- Job: the upright back of a pallet truck's fork frame. It joins two forks to the lift linkage behind them.
- Datum: floor z = 0, truck's centre line y = 0.
- Forks: each 180 wide, centred at y = ±240, flat tops at z = 85. Their long upper edges are bent to an outside radius of 14, so the upright sides end at z = 71.
- On the pallet side, four upright ribs 45 deep: at y = ±170 up to z = 570, and at y = ±310 up to z = 420. A level bar also lies against the wall at z = 85 to 110, and a level rib at z = 547.
- On the body side, lugs: y = ±26 (z 330 to 569), y = ±193 (z 475 to 570), y = ±292 (up to z = 130).
- A pallet sensor, M12 x 1, looks through at y = -100, z = 124.
- The body behind is 740 wide; above z = 430 its sides lean in by 25 degrees.
- Bending at the fork tops: 4 kN m at rated load, a third more at the relief valve, shared with the ribs.
- 300 a year, indoors.

Every neighbour meets a flat face or an edge, so this is one laser-cut plate of S355, welded to the rest. I choose 9.53 mm. Alone, 660 wide, it would see about 400 MPa from 4 kN m and yield. With the four ribs the section carries it at about 100 MPa, and that peak lies at the ribs' edges, not in the plate.

The lower edge is stepped. The plate stands on the fork tops at 85 and drops between the forks to 30, which adds about 40 mm of weld along each fork's inner side. Above 430 the sides taper from 660 to 430 wide at the top, 680 high, so the wall stays within the body's outline with the forks down. Large corner radii, 150 and 30, leave no sharp corner beside the load. The sensor's thread is tapped directly in the plate.

CAD program (FreeCAD, mm):

```python
"""Heel wall."""

import math
import FreeCAD as App
import Part
from FreeCAD import Vector

T10 = 9.53
FORK_Y = 240
FORK_W = 180
FORK_TOP = 85
HEEL_LOW, HEEL_TOP, HEEL_TOP_Y = 30, 680, 215
PALLET_SWITCH = (-100, 124)  # y, z: it looks over the heel bar at the pallet's deck, lowered and lifted
KNEE_Z = 430


def outline(points):
    """Face in the YZ plane through corners (y, z) or (y, z, radius)."""
    spots, runs = [Vector(0, p[0], p[1]) for p in points], []
    for k, spot in enumerate(spots):
        if len(points[k]) < 3:
            runs.append([spot])
            continue
        back = (spots[k - 1] - spot).normalize()
        on = (spots[(k + 1) % len(spots)] - spot).normalize()
        half, radius = back.getAngle(on) / 2, points[k][2]
        reach = radius / math.tan(half)
        middle = (back + on).normalize() * (radius / math.sin(half) - radius)
        runs.append([spot + back * reach, spot + middle, spot + on * reach])
    edges = []
    for a, b in zip(runs, runs[1:] + runs[:1]):
        if len(a) == 3:
            edges.append(Part.Arc(*a).toShape())
        edges.append(Part.LineSegment(a[-1], b[0]).toShape())
    return Part.Face(Part.Wire(edges))


def mirrored(half):
    """A half outline with y >= 0, completed about y = 0."""
    return half + [(-p[0], *p[1:]) for p in half[::-1] if p[0]]


inner, outer = FORK_Y - FORK_W / 2, FORK_Y + FORK_W / 2
wall = outline(mirrored([
    (inner, HEEL_LOW),
    (inner, FORK_TOP),
    (outer, FORK_TOP),
    (outer, KNEE_Z, 150),
    (HEEL_TOP_Y, HEEL_TOP, 30),
])).extrude(Vector(-T10, 0, 0))
hole = Part.makeCylinder(12 / 2, T10 + 2, Vector(-T10 - 1, *PALLET_SWITCH), Vector(1, 0, 0))  # M12 x 1

result = wall.cut(hole)
Part.show(result)
```
